The left wall of a grill's firebox has two openings through which the fitter reaches a lifting mechanism. In use both must be closed against rain and fingers, and a technician must be able to open them again.

Positions are from the centre of the larger opening, on the wall's flat outer face, with y to the rear and z up.

- Larger opening: 140 wide × 90 mm high.
- Tool hole: 24 mm across, at y 118, z 25.
- The wall has four M5 threads at y ±82, z ±50.
- A weld seam runs down the wall, with its joint line at y 137.
- A table bracket is welded on above. Its lowest point is at z 70.
- There is no load beyond handling. The wall is painted mild steel and gets warm.
- 300 a year.

One plate over both openings saves a second cover and its screws. Nothing loads it, so 2 mm mild steel, laser-cut flat and painted like the wall, is enough.

The plate is 228 × 124 mm, and its centre lies 21 mm behind that of the larger opening. Its rear edge is at y 135, which covers the tool hole's edge at 130 by 5 mm and stays 2 mm short of the weld's joint line. Its top edge, at z 62, is 8 mm below the bracket.

The weld itself is wider than its joint line. A bead about 6 mm wide reaches y 134, 1 mm under the plate's rear edge, and would hold it off the wall. The wall's designer is therefore asked to have the seam ground flush from z -65 to 65, which is 3 mm past the plate at each end, before the wall is painted. The plate then lies flat and keeps its 5 mm over the tool hole's edge.

Four 5.5 mm holes match the M5 threads and allow for error in the wall. The rear part reaches 53 mm past the last screws, which is acceptable for a plate that carries nothing. The corners have a 6 mm radius, so they don't catch a hand.

The model, in OpenSCAD:

```openscad
/*
Lift cover.

x runs to the rear, y up and z into the wall, whose outer face is at z = 2.
The centre of the larger opening is at ACCESS_AT, not at the origin.
*/

$fn = 96;

THIN = 2;
CLEAR_5 = 5.5;
ACCESS_AT = [155, 173];
LIFT_COVER = [228, 124];
LIFT_COVER_AT = [176, 173];
LIFT_COVER_SCREWS = [164, 100];
CORNER_R = 6;

module cover() {
    linear_extrude(THIN)
        difference() {
            translate(LIFT_COVER_AT)
                offset(r = CORNER_R)
                    offset(delta = -CORNER_R)
                        square(LIFT_COVER, center = true);

            translate(ACCESS_AT)
                for (x = [-1, 1], y = [-1, 1])
                    translate([x * LIFT_COVER_SCREWS[0] / 2, y * LIFT_COVER_SCREWS[1] / 2])
                        circle(d = CLEAR_5);
        }
}

cover();
```
